- Clamps the inner rings of two thrust bearings on the rotor of a small electric slide.
- Datum: front face of the bearings, on the rotor axis.
- Rotor: thread M15 x 0.5, ending 3.5 ahead of the bearings.
- Bearing: inner ring 15 bore, 17.9 outside. The seal and outer ring beyond it stand still and may not be touched.
- Room: a fixed bore of 21.5 surrounds the part, and a fixed wall lies 4 ahead of the bearings.
- It turns at 3,000 rpm with the rotor, reverses often, and is tightened from the front before the bore and the wall, which are one piece, are fitted.
- The slide's full thrust passes through it: 400 N at peak, 940 N in a crash.
- 1,500 a year.

A spanner has to grip the part in very little length, and hexagon bar brings the flats with it. The nut is turned and tapped from 18 mm hexagon bar in free-cutting steel, parted off, faced and blackened.

It is 3.5 mm long, flush with the end of the rotor's thread, which leaves 0.5 mm to the fixed wall. The bar's corners would measure 20.8 mm, so they are turned down to 20.2 mm and run 0.65 mm clear of the bore.

The flats are wider than the inner ring. A nose 17.5 mm across and 0.5 mm long therefore makes the contact, and the hexagon stays off the seal. In a crash the nose presses on the ring with 940 N / 64 mm² = 15 MPa.

The thread alone could work loose as the rotor reverses. Medium-strength locking compound on the degreased thread holds the nut, and a spanner still undoes it cold.

CAD program (CadQuery, mm):

```python
"""Locknut. z = 0 is its front face, 3.5 ahead of the bearings; z points forward."""

import math

import cadquery as cq

BREAK = 0.3
SLIP = 0.03
PRESS = 0.01
CARRIAGE_X = -46
THRUST_BEARING, TAIL_BEARING = (15, 24, 5, 17.9), (8, 16, 5, 10.6)
BEARING_X, TAIL_BEARING_X = -20, -77
SHOULDER_X = BEARING_X - 2 * THRUST_BEARING[2]
LOCKNUT_D = 20.2
LOCKNUT_L = 3.5
LOCKNUT_FLATS = 18
LOCKNUT_NOSE = 0.5
STATOR_L = 16
STATOR_X = CARRIAGE_X + STATOR_L / 2
MAGNET_BORE = 12
HUB_X = -94
TAIL_X = -102.2
TAIL_D = 5
SLEEVE_STEPS = [(THRUST_BEARING[0] + PRESS / 2, SHOULDER_X), (17.5, -34), (14, STATOR_X), (MAGNET_BORE, STATOR_X - STATOR_L), (11.6, -76.5),
                (10, TAIL_BEARING_X), (TAIL_BEARING[0] + PRESS / 2, TAIL_BEARING_X - TAIL_BEARING[2]), (6, HUB_X), (TAIL_D - SLIP, TAIL_X)]


def turned(points):
    """A half section of (diameter, z) points, ready to be revolved about z."""
    return cq.Workplane("XZ").polyline([(d / 2, z) for d, z in points]).close()


thread, nose = THRUST_BEARING[0], SLEEVE_STEPS[1][0]
locknut = turned([(thread, 0), (LOCKNUT_D - 2 * BREAK, 0), (LOCKNUT_D, -BREAK), (LOCKNUT_D, LOCKNUT_NOSE - LOCKNUT_L), (nose, LOCKNUT_NOSE - LOCKNUT_L),
                  (nose, -LOCKNUT_L), (thread, -LOCKNUT_L)]).revolve(360, (0, 0, 0), (0, 1, 0))
hexagon = cq.Workplane("XY").polygon(6, LOCKNUT_FLATS / math.cos(math.pi / 6)).extrude(-LOCKNUT_L)
locknut = locknut.intersect(hexagon)

result = locknut
```
